A touch screen sits in the chest of a reception robot, in front of a flat steel web. This part carries the screen. y runs rearward from the robot's axis, z up from the floor.

- Web: front face at y −58.5. It can be tapped M4 between x ±100 and z 1020 to 1210, except at an opening, x ±35 and z 1065 to 1115.
- Screen: 1.15 kg, 236 × 190 × 22 mm, with M4 threads on a 75 mm square in its back.
- The middle of its glass is at y −142, z 1120, and it leans back 7°.
- Visitors press on the glass with a finger.
- A technician changes the screen with a hex key, with the chest cover off.
- 100 a year, indoors.

Behind the screen there is a gap of 50 to 73 mm, wider at the bottom because of the lean. A hat-shaped strip of 2 mm S235 spans it in one piece. Two feet lie on the web, two level legs of unequal length come forward, and the face between them leans 7°. That takes four bends and no welding, and the lean needs no adjustment.

- It is 96 mm wide, enough for the 75 mm hole square with 8 mm of steel beside each hole. The hat's sides are open, so a key reaches the screen's screws from there.
- The feet take four M4 screws, 60 × 146 mm apart, outside the legs and open to the front until the screen goes on.
- The screen weighs 11 N. Half of that on a 66 mm leg gives 0.37 N·m, about 6 MPa in a 96 × 2 mm section.

It is tumbled and zinc-plated.

CAD program (FreeCAD, mm):

```python
"""Screen bracket."""

import math
import FreeCAD as App
import Part
from FreeCAD import Vector

SCREEN_Y, SCREEN_Z, SCREEN_LEAN = -142, 1120, 7
SCREEN_T = 22
VESA = 75
TUBE = 25
TUBE_Y = 42
WEB_Y = TUBE_Y + TUBE / 2
WEB_T = 4
HAT_HALF = 54
HAT_HOLES = (60, 146)
CLEAR = {3: 3.4, 4: 4.5, 5: 5.5, 6: 6.6, 8: 9}
X, Y, Z = Vector(1, 0, 0), Vector(0, 1, 0), Vector(0, 0, 1)


def corners(dx, dy):
    return [(i * dx / 2, j * dy / 2) for i in (-1, 1) for j in (-1, 1)]


def outline(points):
    """A face through corners (point, radius)."""
    bends = []
    for k, (p, r) in enumerate(points):
        if not r:
            bends.append((p, p, p))
            continue
        a = (points[k - 1][0] - p).normalize()
        b = (points[(k + 1) % len(points)][0] - p).normalize()
        half = a.getAngle(b) / 2
        reach = r / math.tan(half)
        middle = p + (a + b).normalize() * (r * (1 / math.sin(half) - 1))
        bends.append((p + a * reach, middle, p + b * reach))
    edges = []
    for (a, m, b), (c, _, _) in zip(bends, bends[1:] + bends[:1]):
        if (a - b).Length > 1e-6:
            edges.append(Part.Arc(a, m, b).toShape())
        if (b - c).Length > 1e-6:
            edges.append(Part.LineSegment(b, c).toShape())
    return Part.Face(Part.Wire(edges))


def strip(points, width, radius):
    """A band of even width along a centre line in the YZ plane; radius is the inside one at corners."""
    at, sides = [Vector(0, y, z) for y, z in points], ([], [])
    ways = [(b - a).normalize() for a, b in zip(at, at[1:])]
    for p, a, b in zip(at, ways[:1] + ways, ways + ways[-1:]):
        mitre, turn = X.cross(a + b) * (1 / (1 + a.dot(b))), a.cross(b).x
        for side, way in zip(sides, (1, -1)):
            r = radius + width / 2 - way * math.copysign(width / 2, turn) if abs(turn) > 1e-9 else 0
            side.append((p + mitre * (way * width / 2), r))
    return outline(sides[0] + sides[1][::-1])


SCREEN_AT = App.Placement(Vector(0, SCREEN_Y, SCREEN_Z), App.Rotation(X, 90 - SCREEN_LEAN))
HAT_ENDS = [SCREEN_AT.multVec(Vector(0, i * HAT_HALF, -SCREEN_T - 1)) for i in (-1, 1)]
HAT_Y, HAT_Z = -WEB_Y - WEB_T - 1, (HAT_ENDS[0].z + HAT_ENDS[1].z) / 2
HAT_LINE = [(HAT_Y, HAT_Z - 82), (HAT_Y, HAT_ENDS[0].z), *[(p.y, p.z) for p in HAT_ENDS], (HAT_Y, HAT_ENDS[1].z), (HAT_Y, HAT_Z + 82)]
HAT_SPOTS = [(x, HAT_Z + z) for x, z in corners(*HAT_HOLES)]

part = strip(HAT_LINE, 2, 2).translated(X * -48).extrude(X * 96)

holes = [Part.makeCylinder(CLEAR[4] / 2, 15, Vector(x, -65, z), Y) for x, z in HAT_SPOTS]
# VESA 75
holes += [
    Part.makeCylinder(CLEAR[4] / 2, SCREEN_T + 4, SCREEN_AT.multVec(Vector(x, y, -SCREEN_T - 4)), SCREEN_AT.Rotation.multVec(Z))
    for x, y in corners(VESA, VESA)
]

result = part.cut(holes)
Part.show(result)
```
